Each locked door of our outdoor switchgear cabinet has a recessed pocket with a pull paddle, held shut by a five-sided bolt. I need the fixed eye that takes the padlock.

All depths count forward from the pocket's flat steel back:
- The closed paddle's front face is at 32 mm, the front of the bolt's head at 43 mm.
- The bolt stands 29 mm to the left of your part and 4 mm lower. Its shroud has a 12 mm slot, centred at 49 mm, that lets the shackle across.
- The paddle has a slot 8 mm wide for you, reaching 16 mm below and 24 mm above your centre. It swings out 35° about a level axis 88 mm below you and 15 mm forward of the back.

The shackle is 10 mm thick. When locked, it must bar both bolt and paddle. Expect prying and rain in a public place. We need 360 a year.

The shackle has to lie in front of the bolt's head, so the eye's height comes first. A 12 mm hole centred 49 mm from the pocket's back has its near edge at 43 mm, level with the head's front. The 10 mm shackle then crosses the head and also keeps the paddle from swinging out.

The part is a flat tongue, laser-cut from 5 mm S235 plate and welded edge-on to the pocket, so no screw can be undone from the front. In the paddle's 8 mm slot it has 1.5 mm on each side. Its 26 mm height leaves 3 mm below and 11 mm above, and the larger gap is needed because the slot's upper edge drops as the paddle swings.

The rounded end leaves 7 mm of steel round the hole. A straight pull yields it at 2 x 7 x 5 x 235 = 16 kN. Sideways it is far weaker: prying at the eye, 49 mm from the weld, yields the root at 26 x 5² / 6 x 235 / 49 = 520 N. The tongue then bends until it leans on the side of the paddle's slot, 1.5 mm away. So a pry bar can leave it bent, though the eye stays closed round the shackle. Powder coating with the welded pocket protects it from rain.

The part in CadQuery (millimetres):

```python
"""Padlock staple. Stands on the pocket's back and takes the padlock in front of the paddle."""

import cadquery as cq

POCKET_D = 50
PADDLE_Y = 18
PENTA_HEAD = 8
SHROUD_FLOOR = 3
STAPLE_T = 5
STAPLE_H = 26
SHACKLE_HOLE = 12
SHACKLE_OUT = SHROUD_FLOOR + PENTA_HEAD + SHACKLE_HOLE / 2  # from the paddle

eye = POCKET_D - PADDLE_Y + SHACKLE_OUT
staple = (
    cq.Workplane("XY")
    .moveTo(0, -STAPLE_H / 2)
    .lineTo(eye, -STAPLE_H / 2)
    .threePointArc((eye + STAPLE_H / 2, 0), (eye, STAPLE_H / 2))
    .lineTo(0, STAPLE_H / 2)
    .close()
    .moveTo(eye, 0)
    .circle(SHACKLE_HOLE / 2)
    .extrude(STAPLE_T / 2, both=True)
)

result = staple
```
